One part on each side of a drone holds the drives of two swinging rotor arms. The sides are mirror images, and 24 parts are needed a year. From the middle of the deck beneath, x outboard, the pivots are at y ±107.5 mm. Each pivot's gear wheel carries a 10 mm stop pin at 48 mm radius, which must stop at 30° and 85° from x (pivot at -y) and at -55° and -26° (+y). A lock with an M14 nose stands opposite the pin's 85° and -55° positions. Pinions at x -47.3, y ±55 run in flanged bushes of 16 mm, 4.5 mm long beyond the flange, under gear motors with four M4 screws each, 13 mm inboard and 35 mm outboard of the pinion's axis and 15 mm to both sides of it in y. Lead bundles rise through the pivots to M5 clips at x -50, y ±93. The deck has five M5 threads along y 0, 26 mm apart. A rotor puts 41 N m on a locked arm.

Everything sits at one height, so the lid is a flat plate. That also settles the mirror image: the same blank is turned over for the other side, with bushes and nuts pressed in from the other face.

It is 6061-T6, 4.76 mm thick, enough to hold the 4.5 mm bushes over their full length. A locked arm pushes with 41 N m / 48 mm = 854 N, only 13 MPa on the lock's hole.

Arc slots 10.6 mm wide guide the stop pins, and their ends are the stops. Around each pivot the plate is a ring from 34 to 62 mm radius, which leaves 8.7 mm of metal on both sides of the slot. The open middle lets the leads through.

Two long slots beside the screw row save mass. The outline is laser-cut, and the holes for pressed-in parts are drilled; those for the bushes are then reamed to 16 H7.

CAD program (FreeCAD, mm):

```python
"""Deck lid. Carries both gear motors and both locks of one side; the ends of its slots stop the arms. The other side's is turned over."""

import math
import FreeCAD as App
import Part
from FreeCAD import Vector

ROOT_LE = 1125
ROOT_CHORD = 1105
SLIP = 0.05
MAIN_SPAR, REAR_SPAR = 0.33, 0.67
MAIN_Y, REAR_Y = round(ROOT_LE + MAIN_SPAR * ROOT_CHORD), round(ROOT_LE + REAR_SPAR * ROOT_CHORD)
PIVOT_YS = (1570, 1785)
ARM_RANGE = {"front": (-15, 40), "rear": (26, 55)}
DECK_W = 140
LID_T, LID_SCREW_X, LID_NOTCH, CLIP_X = 4.76, (-52, -26, 0, 26, 52), 68, -50
CLIP_REACH = 14.5
MODULE = 1.25
WHEEL_TEETH = 96
PINION_TEETH = 17
STOP_R, STOP_PIN, STOP_PLAY, STOP_TURN = 48, (10, 24), 0.3, {"front": 135, "rear": -90}  # the wheel's pin stands so many degrees from its arm
LOCK_NOSE = (14, 13)
LOCK_LOBE = 62
PINION_BUSH = (14, 16, 5.5, 22, 1)
GEAR_CENTRES, PINION_TURN = MODULE * (WHEEL_TEETH + PINION_TEETH) / 2, 48  # the pinion stands so many degrees from straight inboard
PINION_X, PINION_Y = GEAR_CENTRES * math.cos(math.radians(PINION_TURN)), GEAR_CENTRES * math.sin(math.radians(PINION_TURN))
GEARBOX_SCREWS = [(x, y) for x in (-13, 35) for y in (-15, 15)]
CLEAR = {3: 3.4, 4: 4.5, 5: 5.5, 6: 6.6, 8: 9, 10: 10.5}
CLINCH = {4: (5.4, 7.9, 2), 5: (6.4, 8.7, 2), 6: (8.7, 11, 4)}  # shank, body, height


def bolt_circle(pcd, count, start=0.0):
    return [(pcd / 2 * math.cos(a), pcd / 2 * math.sin(a)) for a in (math.radians(start + 360 * k / count) for k in range(count))]


DECK_Y = (MAIN_Y + REAR_Y) / 2
DECK_PIVOTS = [(0, y - DECK_Y) for y in PIVOT_YS]
DECK_SHAFTS = [(-PINION_X, y - math.copysign(PINION_Y, y)) for _, y in DECK_PIVOTS]


def heading(station, hand, angle):
    """An arm's direction in plan, from +x."""
    return hand * angle - 90 if station == "front" else 90 - hand * angle


LOCK_SPOTS = [(x + a, y + b) for (x, y), (station, (_, out)) in zip(DECK_PIVOTS, ARM_RANGE.items()) for a, b in bolt_circle(2 * STOP_R, 1, heading(station, 1, out) + STOP_TURN[station] + 180)]
CLIP_SCREWS = [(CLIP_X, y - math.copysign(CLIP_REACH, y)) for _, y in DECK_PIVOTS]


def polar(centre, radius, angle):
    a = math.radians(angle)
    return centre + Vector(radius * math.cos(a), radius * math.sin(a), 0)


def line(a, b):
    return Part.LineSegment(a, b).toShape()


def arc(centre, radius, first, last):
    return Part.Arc(polar(centre, radius, first), polar(centre, radius, (first + last) / 2), polar(centre, radius, last)).toShape()


def plate(edges):
    return Part.Face(Part.Wire(edges)).extrude(Vector(0, 0, LID_T))


def hole(x, y, radius):
    return Part.makeCylinder(radius, LID_T, Vector(x, y, 0))


def arc_slot(centre, radius, first, last, width):
    r = width / 2
    return plate([
        arc(centre, radius + r, first, last),
        arc(polar(centre, radius, last), r, last, last + 180),
        arc(centre, radius - r, last, first),
        arc(polar(centre, radius, first), r, first + 180, first + 360),
    ])


def straight_slot(y, length, width):
    r = width / 2
    x = length / 2 - r
    return plate([
        line(Vector(-x, y - r, 0), Vector(x, y - r, 0)),
        arc(Vector(x, y, 0), r, -90, 90),
        line(Vector(x, y + r, 0), Vector(-x, y + r, 0)),
        arc(Vector(-x, y, 0), r, 90, 270),
    ])


short = math.degrees((STOP_PLAY - SLIP) / STOP_R)

# half of the outline, with one lobe; the other half is the same, turned about the middle
w, h, corner = DECK_W / 2, (PIVOT_YS[1] - PIVOT_YS[0]) / 2, 6
half = [
    line(Vector(w, -h + corner, 0), Vector(w, h - corner, 0)),
    arc(Vector(w - corner, h - corner, 0), corner, 0, 90),
    line(Vector(w - corner, h, 0), Vector(LOCK_LOBE, h, 0)),
    arc(Vector(0, h, 0), LOCK_LOBE, 0, 180),
    line(Vector(-LOCK_LOBE, h, 0), Vector(-w + corner, h, 0)),
    arc(Vector(-w + corner, h - corner, 0), corner, 90, 180),
]
lid = plate(half + [e.rotated(Vector(0, 0, 0), Vector(0, 0, 1), 180) for e in half])

cuts = [hole(x, y, LID_NOTCH / 2) for x, y in DECK_PIVOTS]
cuts += [hole(x, y, LOCK_NOSE[0] / 2 + 0.1) for x, y in LOCK_SPOTS]
for pivot, (station, ends) in zip(DECK_PIVOTS, ARM_RANGE.items()):
    first, last = sorted(heading(station, 1, end) + STOP_TURN[station] for end in ends)
    cuts.append(arc_slot(Vector(*pivot, 0), STOP_R, first + short, last - short, STOP_PIN[0] + 2 * STOP_PLAY))
for x, y in DECK_SHAFTS:
    cuts.append(hole(x, y, PINION_BUSH[1] / 2))
    cuts += [hole(x + a, y + b, CLEAR[4] / 2) for a, b in GEARBOX_SCREWS]
cuts += [hole(x, 0, CLEAR[5] / 2) for x in LID_SCREW_X]
cuts += [hole(x, y, CLINCH[5][0] / 2) for x, y in CLIP_SCREWS]
cuts += [straight_slot(y, DECK_W - 28, 22) for y in (-22, 22)]

result = lid.cut(cuts)
Part.show(result)
```
